The hose package of a welding robot runs in a conduit from the base to the upper arm. This part holds the conduit's gland at each end.

Requirements, measured from the middle of the line where the part stands on its carrier:
- It stands square on a steel strip 60 mm wide at the base, and on a wider steel plate at the arm. Both joints are permanent.
- Gland: centre 40 mm up, thread M48 × 1.5, 13 mm long, with a collar 60 mm across and a nut 7 mm high.
- A spring arm that eases the conduit's bend has an M8 stud, 12 mm long, 22 mm to one side and 8 mm up. Its boss, which bears on the plate, is 15 mm across. Its nut is 13 mm across flats and 6.8 mm high.
- The conduit pulls with up to 200 N along the gland's axis.
- Spatter and dust.
- 2,000 a year, the same part at both ends.

The two threads limit the thickness. The gland leaves 13 − 7 = 6 mm under its nut, and the stud 12 − 6.8 = 5.2 mm. I choose 4 mm sheet. A pull of 200 N at 40 mm bends the foot with 8 N m. The foot is 56 mm wide but can be welded over 40 mm only, which gives 75 N/mm². S235 carries that and welds readily to both carriers.

The foot is 56 mm wide, so it stays within the 60 mm strip. Above it the plate widens to 76 mm, which leaves almost 14 mm of metal on each side of the 48.5 mm gland hole. The upper corners are rounded because hoses and hands pass them.

The M8 hole is tapped, so the spring arm can be turned to its angle and then locked with the nut. Three turns of thread in 4 mm would be thin on their own.

Laser cutting gives outline and holes without a tool. The plate is then tapped, tumbled, welded and painted.

A weld along the whole foot would foul the spring arm: its boss and the corners of its nut end only 0.5 mm above the carrier. So both faces are welded over 40 mm from the end away from the M8 hole, and the last 16 mm beside the hole, with that end's edge, stay free of weld. The weld then ends 2.5 mm to the side of the boss. I give both lengths on the drawing of the welded joint; the model below is of the plate alone, and a comment in it says where the weld runs.

The part in build123d (millimetres):

```python
"""Hose plate, drawn lying flat: the origin is the middle of its foot, y points up from the carrier, and z runs through the sheet."""

import math
from types import SimpleNamespace
from build123d import *

UP = (0, 0, 1)
FRONT = (1, 0, 0)
FAR = (0, 1, 0)
PITCH = {2.5: 0.45, 3: 0.5, 4: 0.7, 5: 0.8, 6: 1, 8: 1.25, 10: 1.5, 12: 1.75, 16: 2}
HOSE_PLATE = (76, 76, 4)
HOSE_HEIGHT = 40
HOSE_HOLE = 48
SUPPORT_FOOT = (-22, -32)


def polar(r, angle, centre=(0, 0)):
    return centre[0] + r * math.cos(math.radians(angle)), centre[1] + r * math.sin(math.radians(angle))


def heading(a, b):
    return math.degrees(math.atan2(b[1] - a[1], b[0] - a[0]))


def on_z(z, places=((0, 0),)):
    return [(x, y, z) for x, y in places]


def shifted(places, by):
    return [(p[0] + by[0], p[1] + by[1], *p[2:]) for p in places]


def at(point, out=UP, turn=0):
    """The place at a point with its z along out; its x lies along the frame's x, or along y where out does."""
    across = Vector(FAR) if abs(out[0]) > 0.99 else Vector(FRONT) - Vector(out) * out[0]
    return Plane(point, across, out).location * Rot(0, 0, turn)


def wrap(circles, inset=0):
    """The outline drawn anticlockwise round circles (x, y, r); a negative r is a hollow corner."""
    circles = [(x, y, r - inset) for x, y, r in circles]
    pairs = list(zip(circles, circles[1:] + circles[:1]))
    normals = [heading(a, b) - math.degrees(math.acos((a[2] - b[2]) / math.dist(a[:2], b[:2]))) for a, b in pairs]
    with BuildSketch() as sketch:
        with BuildLine():
            for k, (a, b) in enumerate(pairs):
                start, end = normals[k - 1], normals[k]
                swing = (end - start) % 360 if a[2] > 0 else -((start - end) % 360)
                if a[2]:
                    ThreePointArc(*(polar(a[2], start + swing * t, a) for t in (0, 0.5, 1)))
                Line(polar(a[2], end, a), polar(b[2], end, b))
        make_face()
    return sketch.sketch


def rounded(corners, inset=0):
    """A polygon through corners (x, y, radius), anticlockwise."""
    circles = []
    for before, corner, after in zip(corners[-1:] + corners, corners, corners[1:] + corners[:1]):
        bend = (heading(corner, after) - heading(before, corner) + 180) % 360 - 180
        r = math.copysign(max(corner[2] - math.copysign(1, bend) * inset, 1), bend) if corner[2] else 0
        circles.append((*polar((r + inset) / math.cos(math.radians(bend / 2)), heading(before, corner) + bend / 2 + 90, corner), r))
    return wrap(circles)


def level(axis, value):
    """The sketch plane across an axis: (y, z) for X, (x, z) for Y, (x, y) for Z."""
    return {"X": Plane.YZ.offset(value), "Y": Plane.XZ.offset(-value), "Z": Plane.XY.offset(value)}[axis]


FEATURES = []  # the machined features, in the order in which they were cut


def note(kind, **sizes):
    FEATURES.append(SimpleNamespace(kind=kind, **sizes))


def slab(sketch, axis, start, end, mode=Mode.ADD):
    return extrude(level(axis, start) * sketch, end - start, dir={"X": FRONT, "Y": FAR, "Z": UP}[axis], mode=mode)


def spun(profile, places=(Location(),), mode=Mode.ADD):
    """A revolve of (radius, z) corners about the z of each place."""
    with BuildSketch(Plane.XZ) as section:
        Polygon(*[p for k, p in enumerate(profile) if math.dist(p, profile[k - 1]) > 1e-6], align=None)
    body = revolve(section.sketch, Axis.Z, mode=Mode.PRIVATE)
    with Locations(*places):
        add(body, mode=mode)


def point_of(d):
    return d / 2 / math.tan(math.radians(59))


def drilled(points, out, d, depth, sink=0):
    """Through holes; sink is the diameter of a 90 degree countersink."""
    mouth = [(sink / 2, 0), (d / 2, (d - sink) / 2)] if sink else [(d / 2, 0)]
    spun([(0, 0), *mouth, (d / 2, -depth), (0, -depth)], [at(p, out) for p in points], Mode.SUBTRACT)
    note("drill", points=points, out=out, d=d, depth=depth, sink=sink)


def tapped(points, out, d, depth, through=False, pitch=None):
    pitch = pitch or PITCH[d]
    core, deep = d - pitch, depth + 2 * pitch
    floor = [(0, -depth)] if through else [(core / 2, -depth), (core / 2, -deep), (0, -deep - point_of(core) * (core <= 25))]
    spun([(0, 0), (d / 2, 0), (d / 2, -depth), *floor], [at(p, out) for p in points], Mode.SUBTRACT)
    note("tap", points=points, out=out, d=d, depth=depth, through=through, pitch=pitch, core=core, deep=deep)


def plate(sketch, thickness):
    slab(sketch, "Z", 0, thickness)
    note("plate", sketch=sketch, thickness=thickness)


width, height, t = HOSE_PLATE
# Welded to its carrier on both faces from x = -12 to 28; the other 16 of the foot stay free of weld, for the spring arm's boss and nut
with BuildPart() as part:
    plate(rounded([(-28, 0, 0), (28, 0, 0), (width / 2, 16, 8), (width / 2, height, 5), (-width / 2, height, 5), (-width / 2, 16, 8)]), t)
    drilled(on_z(t, [(0, HOSE_HEIGHT)]), UP, HOSE_HOLE + 0.5, t)
    tapped(on_z(t, shifted([SUPPORT_FOOT], (0, HOSE_HEIGHT))), UP, 8, t, through=True)

result = part.part
```
